A motor-driven lead screw raises a brush module under a cleaning robot, and this piece links the screw's nut to the module; each robot has two, so 6,000 a year. The nut's 24 mm flange lies on top, with a 10.2 mm neck pointing down and two M3 threads at ±9 mm, and the module hangs from two 8 mm studs at ±28 mm on the same line, whose heads rest on the same level as the flange. The module's top plate then lies 45 mm lower, and must be free to rise by 20 mm and no further; if the module jams, the lift pulls with up to 600 N, and the place is wet.

The worst load is a jam, when each stud pulls down with 300 N at 28 mm from the lead screw. The nut's flange lies on top, so it holds the bridge up by its two M3 screws, 9 mm out; the lever is 19 mm and the moment 5.7 N m. A flat strip of 32 x 3 mm, weakened by the hole for the nut's neck, would see 177 MPa there, too near the 210 MPa at which 304 yields. Folded to a channel with legs 25 mm high, the same sheet stays under 8 MPa.

The legs do a second job. They end 20 mm above the module's plate, so a leg's end stops the float and no separate stop is needed.

The material is 3 mm stainless 304 because of the water, laser-cut and folded. The channel is 76 mm long, 10 past each stud. The stud holes are 8.6 mm, loose enough for the studs to slide as the module floats. The nut's neck gets a 10.5 mm hole, and its two screws enter from below. The 12 mm collar at the lead screw's lower end does not pass that hole, so it must be fitted after the bridge.

CAD program (CadQuery, mm):

```python
"""Lift bridge. The lead screw's axis is x = y = 0, and the studs stand along x. z counts from the floor; the nut's flange lies at z = 139."""

import cadquery as cq

CLEAR = {3: 3.4, 4: 4.5, 5: 5.5, 6: 6.6}  # clearance holes; a tapped hole is drawn at its major diameter
PLATE = 3
WEB_Z = 90
FLOAT = 20
CARRIER_T = 4
BRIDGE_Z, STUD_X, STUD_D = 139, 28, 8

CARRIER_TOP = WEB_Z + CARRIER_T
NUT_SCREWS = [(9, 0), (-9, 0)]

low = CARRIER_TOP + FLOAT
length, width, height = 2 * (STUD_X + 10), 29 + PLATE, BRIDGE_Z - low

# the module hangs from it by two studs; its legs end the float
channel = (
    cq.Workplane("XY", origin=(0, 0, low))
    .box(length, width - 2 * PLATE, height - PLATE, centered=(True, True, False))
    .edges("|X and >Z")
    .fillet(PLATE)
)
bridge = (
    cq.Workplane("XY", origin=(0, 0, low))
    .box(length, width, height, centered=(True, True, False))
    .edges("|X and >Z")
    .fillet(2 * PLATE)
    .cut(channel)
    .copyWorkplane(cq.Workplane("XY", origin=(0, 0, BRIDGE_Z)))
    .pushPoints([(STUD_X, 0), (-STUD_X, 0)])
    .hole(STUD_D + 0.6, PLATE)
    .pushPoints([(0, 0)])
    .hole(10.5, PLATE)
    .pushPoints(NUT_SCREWS)
    .hole(CLEAR[3], PLATE)
)

result = bridge
```
